- Job: hold a breaker's latch, and free it on a light push.
- Datum: lever axis, breaker ON; x forward but 10° up, y square to it, z toward the cover.
- Turns on a plastic sleeve, free from z 0.9 to 5.6, where it tapers from 3.93 to 3.83 mm.
- Latch: pin at (9.1, 3.2), nose at (6.5, −2.8), z 2.9 to 5.1, pressing with 6 N. Release within 7° clockwise, with at least 0.7 of overlap.
- Striker: 1.5 across, tip at (−9.0, −5.1), z 0, rising 3 mm.
- Moving contact: z ±0.9, level, underside 2.2 below the axis. Hit it within 19° of turning.
- A stop at y −2.2, x −14 to −11.3, ends the return.
- Tie bar: a finger lifts at (−12, 0.35), z 5.0 to 7.4.
- Return spring: 6.2 inside, round the axis at z 4.8 to 6.3. Its leg pushes down at (−8, −3.5).
- Cover: inner wall at z 7.6; a boss at z 5.8 keeps the lever on its sleeve.
- Warm, near live metal. 2,000,000 a year.

A catch that carries 6 N should not need 6 N to open. The lines from the nose to the latch's pin (6.55 mm) and to the lever's axis (7.09 mm) meet at a right angle, so the load points at the axis. Besides the return spring, only friction resists: 0.3 x 6 x 7.1 = 13 N mm at the catch and 0.3 x 6 x 1.9 = 3 N mm on the sleeve, 16 N mm in all. The catch lets go after 7.0°, an overlap of 7.09 x sin 7.0° = 0.86 mm. Beyond it a hollow of 6.55 mm radius lets the freed nose slide past.

Play eats into that overlap. The lever rests on its stop, 11.3 mm behind the axis, so play in its bore counts 1.6 times at the catch. A straight bore of 4.2 mm would have 0.17 mm a side, and the latch's bore of 2.2 mm has 0.1 mm: together they would take 1.6 x 0.17 + 0.1 = 0.37 mm. A catch at 6.3° would then keep only 0.41 mm, 0.29 mm less than asked. So the catch is at 7.0°, the most the brief allows, and the lever's bore tapers with the sleeve and is 0.05 mm a side wider (4.03 to 3.93 mm). With the latch's bore at 2.2 mm that would still leave only 0.68 mm, so the latch's designer is asked to make it 2.1 mm; play then takes 1.6 x 0.05 + 0.05 = 0.13 mm and leaves 0.73 mm.

A freed nose as high as the rest of the latch would strike the return spring: it passes 3.1 mm from the axis with its top at z 5.1, where the lowest coil reaches out to 3.5 mm and down to z 4.9. That can keep the contacts from opening fully while the handle is held ON. The latch's designer is therefore also asked to lower the last millimetre of the nose to z 4.5, which leaves 1.6 mm of its width on the catch.

The lever is moulded in glass-filled PBT. Its 2.2 mm plate is parted at the back, so no flash line crosses the catch.

A paddle reaches across to z −1, between striker and contact. Its top is inclined by 7.2°, so it meets the contact flat after 17.2°. One peg takes the tie bar's finger, another the spring's leg. The hub, 5.8 mm across and 4.6 mm long, steadies the lever and centres the spring.

The part in build123d (millimetres):

```python
"""Trip lever. The striker hits its paddle, which frees the latch and then knocks the contact open; the tie bar draws its rear peg."""

from math import acos, atan2, cos, degrees, hypot, radians, sin, sqrt
from build123d import *

def polar(radius, angle, about=(0, 0)):
    return about[0] + radius * cos(radians(angle)), about[1] + radius * sin(radians(angle))


def turned(point, angle, about=(0, 0)):
    return polar(hypot(*point), bearing((0, 0), point) + angle, about)


def bearing(a, b):
    return degrees(atan2(b[1] - a[1], b[0] - a[0]))


def corner(a, b, opposite):
    """The angle between sides a and b of a triangle."""
    return degrees(acos((a * a + b * b - opposite**2) / (2 * a * b)))


HALF = 8.9
WALL = 1.3
DRAFT = 0.6
PLAY = 0.05
RUN = 0.05  # play a side on the sleeve, whose taper the bore follows
FLOOR = HALF - WALL
SLEEVE_D, SLEEVE_ROOT = 4, -2.5  # the sleeve is so wide at its root, and narrows from there by the draft
LINK_ARM = 8
LINK_ANGLE = -3
LATCH_ARM, LATCH_ANGLE = 3.8, 73  # a link from the breaker's handle pushes the latch 1.05 beside its pin: enough to turn it dry, and the catch takes a sixth of the link's force
LINK_EYE = polar(LINK_ARM, LINK_ANGLE)
LATCH_PIN = polar(LATCH_ARM, LATCH_ANGLE, LINK_EYE)
NOSE_R, CATCH_ANGLE = 6.55, 7.0  # the catch overlaps by 0.86, or 0.73 with all play against it and a bore of 2.1 in the latch
HAMMER = 7.2  # slope of the paddle's top; with the breaker ON the contact lies 10 degrees further off, so the paddle strikes it after 17.2
CATCH_R = sqrt(hypot(*LATCH_PIN) ** 2 - NOSE_R**2)
NOSE_ANGLE = bearing((0, 0), LATCH_PIN) - corner(hypot(*LATCH_PIN), CATCH_R, NOSE_R)
LEVER_Z = (2.5, 4.7)
HUB_Z = (-4.9, 5.6)
LEVER_HUB = 2.9
CONTACT_T = 1.8
CONTACT_EDGE = 2.2
PADDLE, TIE_PEG = (-9.6, -6.4, -4.9), (-12, 1.5)  # on the trip lever
TRIP_SPRING = (0.4, 3.3, 0.45, 2.5, 8.8, 6.5)


def outline(points):
    """A flat face through corners (x, y) or (x, y, radius)."""
    with BuildSketch() as sketch:
        with BuildLine():
            Polyline([p[:2] for p in points], close=True)
        make_face()
        for x, y, radius in (p for p in points if len(p) == 3):
            fillet(sketch.vertices().sort_by_distance((x, y, 0))[0], radius)
    return sketch.sketch


def disc(centre, radius):
    with BuildSketch() as sketch:
        with Locations(centre):
            Circle(radius)
    return sketch.sketch


def rise(z0, z1, *sketches, mode=Mode.ADD, draft=DRAFT):
    """Extrudes the sketches from z0 to z1 into the part being built, narrowing by the draft."""
    solids = [Solid.extrude(face.moved(Pos(Z=z0)), (0, 0, z1 - z0)) for sketch in sketches for face in sketch.faces()]
    if draft:
        start = Plane((0, 0, z0), z_dir=(0, 0, z1 - z0))
        solids = [s.draft([f for f in s.faces() if abs(f.normal_at().Z) < 0.5], start, draft) for s in solids]
    add(solids, mode=mode)


def sink(z0, z1, *sketches, draft=DRAFT):
    rise(z0, z1, *sketches, mode=Mode.SUBTRACT, draft=draft)


far, near, under = PADDLE
paddle = outline([(far, under), (near, under), *[turned((x, -CONTACT_EDGE), HAMMER) for x in (near - 0.35, far - 0.35)]])
with BuildPart() as lever:
    with BuildSketch(mode=Mode.PRIVATE) as plate:
        add(outline([(0, -2.7), polar(10, NOSE_ANGLE - 16), polar(10, NOSE_ANGLE + 10), (0, 2)]) & disc((0, 0), CATCH_R - PLAY))
        add(disc(turned(LATCH_PIN, CATCH_ANGLE), NOSE_R), mode=Mode.SUBTRACT)  # the latch's nose rides on this hollow once it is free
        add(outline([(0, 1), (-8, 1, 2), (-11.5, 2.8, 1), (-13.4, 2.8, 1), (-13.4, -CONTACT_EDGE, 0.5), (far - 0.2, -CONTACT_EDGE),
                     (far - 0.2, under), (near + 0.2, under), (-3, -CONTACT_EDGE), (0, -CONTACT_EDGE)]))
        Circle(LEVER_HUB)
    rise(*LEVER_Z, plate.sketch, draft=0)
    rise(LEVER_Z[0], -1, paddle)
    rise(LEVER_Z[0], CONTACT_T / 2 + 0.1, disc((0, 0), LEVER_HUB), draft=0)
    rise(LEVER_Z[1], HUB_Z[1], disc((0, 0), LEVER_HUB), draft=0)
    rise(LEVER_Z[1], FLOOR - 0.25, disc(TIE_PEG, 1), disc((-8, -TRIP_SPRING[1] - TRIP_SPRING[0] / 2 - 0.7), 0.7), draft=0)
    sink(SLEEVE_ROOT, HUB_Z[1], disc((0, 0), SLEEVE_D / 2 + RUN))  # tapers with the sleeve

result = lever.part
```
